Inside a slotted braking resistor, water can drip from above, and wire at several hundred degrees radiates down on plastic terminals. This hood protects them and comes off for wiring.

Heights are from its two fixing screws, depths from the chassis panel's front face.

It fits over a tray 100 wide, whose side walls reach 63 forward and 42 up. Threaded M4 posts stand out to ±54.5, at depth 54. The terminals reach 51 forward and lie from 26 below to 22 above the screws. Leads enter the tray's sides 34 up and hang in loops just outside, 21 up at their lowest; the hood must clear them as it slides off forward. Live lugs hang to 54 up, at ±74. The outer cover's inner face is 138 forward.

It carries no load but itself. The yearly number is 2,000.

As it carries only itself, 1 mm galvanised DX51D is enough. It is laser cut, folded and tumbled, since the installer handles it.

The roof is 112 wide and lies on the tray's walls. It runs back to the panel and ends in a lip turned up 12 mm, which keeps water on the roof from running down behind. In front, an apron 80 high covers the terminals.

The sides need no full walls, because the tray has them. Two ears 40 high reach back past the screws and stop 20 above them, below the leads' loops. The hood can therefore slide forward without touching a lead.

The ears stand 0.5 clear of each post, and their rear ends flare outward by 2.5 to find the posts. The holes are 5.5 for M4, to take up the scatter of the bends.

The part in CadQuery (millimetres):

```python
"""Terminal hood.

Its origin lies midway across the apron's front face, level with the top of the roof: 65 in front of the panel
and 43 above the screws. Y runs back to the panel, Z up. PANEL_Y, HOOD_Y, HOOD_Z, HOOD_SCREW_Y and HOOD_SCREW_Z
are places in the whole resistor; only their differences count here.
"""

import math
import cadquery as cq

THIN = 1
WIDE_HOLE = 5.5  # for M4 in cover and hood, where the scatter of several bends adds up
PANEL_Y = 140
HOOD_W, HOOD_Y, HOOD_Z, APRON_H, DRIP_LIP = 112, 75, 143, 80, 12
HOOD_LIP = 18
HOOD_LIP_H = 40
HOOD_SCREW_Y = 86
HOOD_SCREW_Z = 100
FLARE_L, FLARE_W = 6, 2.5
RELIEF = 1.5
SIDES = (-1, 1)


def bend(body, inside, outside):
    """Round the inner and outer edges of a folded sheet, given by their middles."""
    for radius, points in ((THIN, inside), (2 * THIN, outside)):
        for point in points:
            body = body.edges(cq.selectors.NearestToPointSelector(point)).fillet(radius)
    return body


m, back = THIN / 2, PANEL_Y - HOOD_Y - THIN / 2
screw_z = HOOD_SCREW_Z - HOOD_Z

# apron, roof and drip lip
hood = (
    cq.Workplane("YZ")
    .polyline([
        (0, -APRON_H), (0, 0), (back - m, 0), (back - m, DRIP_LIP),
        (back + m, DRIP_LIP), (back + m, -THIN), (THIN, -THIN), (THIN, -APRON_H),
    ])
    .close()
    .extrude(HOOD_W / 2, both=True)
)
hood = bend(
    hood,
    inside=[(0, THIN, -THIN), (0, back - m, 0)],
    outside=[(0, 0, 0), (0, back + m, -THIN)],
)

# bend reliefs
reliefs = (
    cq.Workplane("XZ", origin=(0, THIN, screw_z))
    .pushPoints([(s * HOOD_W / 2, 0) for s in SIDES])
    .rect(2 * (2 * THIN + RELIEF), HOOD_LIP_H + 2 * RELIEF)
    .extrude(THIN)
)
hood = hood.cut(reliefs)

# flared ears over the tray's cheeks
flare = math.hypot(FLARE_L, FLARE_W)
dx, dy = m * FLARE_L / flare, m * FLARE_W / flare  # half the sheet, square to the flare
miter = m * (flare - FLARE_L) / FLARE_W
outer, inner = HOOD_W / 2, HOOD_W / 2 - THIN
tip_x, tip_y = HOOD_W / 2 - m + FLARE_W, HOOD_LIP + FLARE_L
ear = (
    cq.Workplane("XY", origin=(0, 0, screw_z))
    .polyline([
        (0, 0), (outer, 0), (outer, HOOD_LIP - miter), (tip_x + dx, tip_y - dy),
        (tip_x - dx, tip_y + dy), (inner, HOOD_LIP + miter), (inner, THIN), (0, THIN),
    ])
    .close()
    .extrude(HOOD_LIP_H / 2, both=True)
)
ear = bend(
    ear,
    inside=[(inner, THIN, screw_z), (outer, HOOD_LIP - miter, screw_z)],
    outside=[(outer, 0, screw_z), (inner, HOOD_LIP + miter, screw_z)],
)
hood = hood.union(ear.mirror("YZ", union=True))

screw_holes = (
    cq.Workplane("YZ", origin=(0, HOOD_SCREW_Y - HOOD_Y, screw_z))
    .circle(WIDE_HOLE / 2)
    .extrude(HOOD_W, both=True)
)
result = hood.cut(screw_holes)
```
